- Solder wire of 0.5 to 1.2 mm is soft and buckles where nothing holds it. One of these pieces leads it into a pair of feed rollers and another takes it away.
- Datum: the nip, with the wire running straight down.
- Rollers: both 16 mm across, touching at the nip.
- Seat above: a 2.6 mm bore from 36 to 56 mm over the nip.
- Seat below: a 2.6 mm bore from 31.5 to 46 mm under the nip, where a plastic tube takes over.
- The wire enters from above in both places, and its end must not catch.
- Flux dust; must not rust.
- 600 a year, preferably all alike.

The closer a tube comes to the nip, the shorter the free wire, but the rollers close in. A 2.5 mm tube that ends 5 mm from the nip clears each roller by 0.4 mm. At 4 mm its edge would touch. So 5 mm it is.

Drawn stainless tube, 2.5 x 1.5 mm, fits the 2.6 mm seats with room for retaining compound, and its bore passes 1.2 mm wire. It only needs cutting, coning and passivating.

The lower piece must reach from 5 to 46 mm under the nip, which makes 41 mm. The same length above ends 46 mm up and sits 10 mm deep in its seat, so one piece serves both places.

The upper mouth is coned to 2.3 mm, almost the full width of the tube. It catches the wire's end, which matters most just below the nip.

The part in build123d (millimetres):

```python
"""Guide tube. One leads the wire into the nip, and one takes it from there to the PTFE tube; the mouth is coned.
The origin is the middle of that mouth, 46 mm over the nip for the upper tube and 5 mm under it for the lower; z points up."""

from build123d import *

GUIDE_TUBE = (2.5, 1.5, 41)
GUIDE_FUNNEL = 2.3
UP = (0, 0, 1)
CUT = Mode.SUBTRACT
HANGING = (Align.CENTER, Align.CENTER, Align.MAX)


def facing(point, way):
    return Location(Plane(origin=point, z_dir=way))


def disc(d, z0, z1, at=(0, 0), mode=Mode.ADD):
    with Locations((*at, (z0 + z1) / 2)):
        Cylinder(d / 2, abs(z1 - z0), mode=mode)


def drill(points, way, d, depth):
    """Holes from points on a face that looks that way."""
    with Locations(*[facing(p, way) for p in points]):
        Cylinder(d / 2, depth, align=HANGING, mode=CUT)


def countersink(points, way, d, mouth):
    with Locations(*[facing(p, way) for p in points]):
        Cone(d / 2, mouth / 2, (mouth - d) / 2, align=HANGING, mode=CUT)


outside, bore, length = GUIDE_TUBE
with BuildPart() as tube:
    disc(outside, -length, 0)
    drill([(0, 0)], UP, bore, length)
    countersink([(0, 0)], UP, bore, GUIDE_FUNNEL)

result = tube.part
```
